At the bottom of a vertical shaft turning at 60,000 rpm, anticlockwise seen from below, this nut clamps a ball bearing and feeds it with oil. Heights run downward from the bearing's underside. The bearing's inner ring is 8 mm in bore and 12.5 outside. The shaft's 8 mm seat goes on to 3 mm, and its M6 x 1 thread runs from 5 to 12. Felt tongues, whose tips lie on a 10 mm circle, surround the nut from 3.7 mm down, and should press on it only as far as 7.7. Above them the parts round it have a bore of at least 15, and a floor lies at 15.7. The clamping force should be about 2 kN. The nut must run true, as it is balanced with the rotor. One per pump, 300 a year.

Oil on a spinning cone creeps toward the wide end, so the nut's own outside is the pump. It widens from 9.4 to 12 mm over 10 mm of height, and the wide end meets the bearing's inner ring. The felt tongues press on it by up to 0.5 mm.

It is turned from 304 stainless. A thread alone wouldn't centre it well enough for this speed, so the top 3.5 mm is bored to 8.01 and fits over the bearing's seat.

The thread is right-handed: on run-up the nut lags behind the shaft and tightens, and the felts' drag works the same way. Tightened to 2.5 N m, it clamps with about 2.5/(0.2 x 0.006) = 2.1 kN. A hexagon 8 across flats and 3 high at the lower end takes the spanner.

The model, in build123d:

```python
"""Oil nut. Here z runs upward from its lower end; the bearing's underside is at z = 13."""

from build123d import *

def steps(z, *lands):
    """Lathe profile [(diameter, z), ...] from z upward; each land is (diameter, z at which it ends)."""
    starts = [z] + [end for _, end in lands]
    return [p for start, (d, end) in zip(starts, lands) for p in ((d, start), (d, end))]


BEARING = (8, 22, 7)
SHAFT_THREAD = 6
NUT_PILOT = 3
NUT_L, NUT_AF, NUT_HEX_L = 13, 8, 3  # right-hand thread, tightened to 2.5 N m: run-up and the wicks' drag tighten it
NUT_OUT = steps(0, (9.4, NUT_HEX_L)) + [(12, NUT_L)]
NUT_IN = steps(0, (SHAFT_THREAD, NUT_L - NUT_PILOT - 0.5), (BEARING[0] + 0.01, NUT_L))  # it centres on the bearing's seat


def section(outside, inside=None):
    """Half section between two lathe profiles."""
    inside = inside or [(0, outside[0][1]), (0, outside[-1][1])]
    with BuildSketch(Plane.XZ) as half:
        Polygon(*[(d / 2, z) for d, z in outside + inside[::-1]], align=None)
    return half.sketch


with BuildPart() as nut:
    revolve(section(NUT_OUT, NUT_IN), Axis.Z)  # oil climbs the cone into the bearing
    with BuildSketch():
        Circle(NUT_AF)
        RegularPolygon(NUT_AF / 2, 6, major_radius=False, mode=Mode.SUBTRACT)
    extrude(amount=NUT_HEX_L, mode=Mode.SUBTRACT)

result = nut.part
```
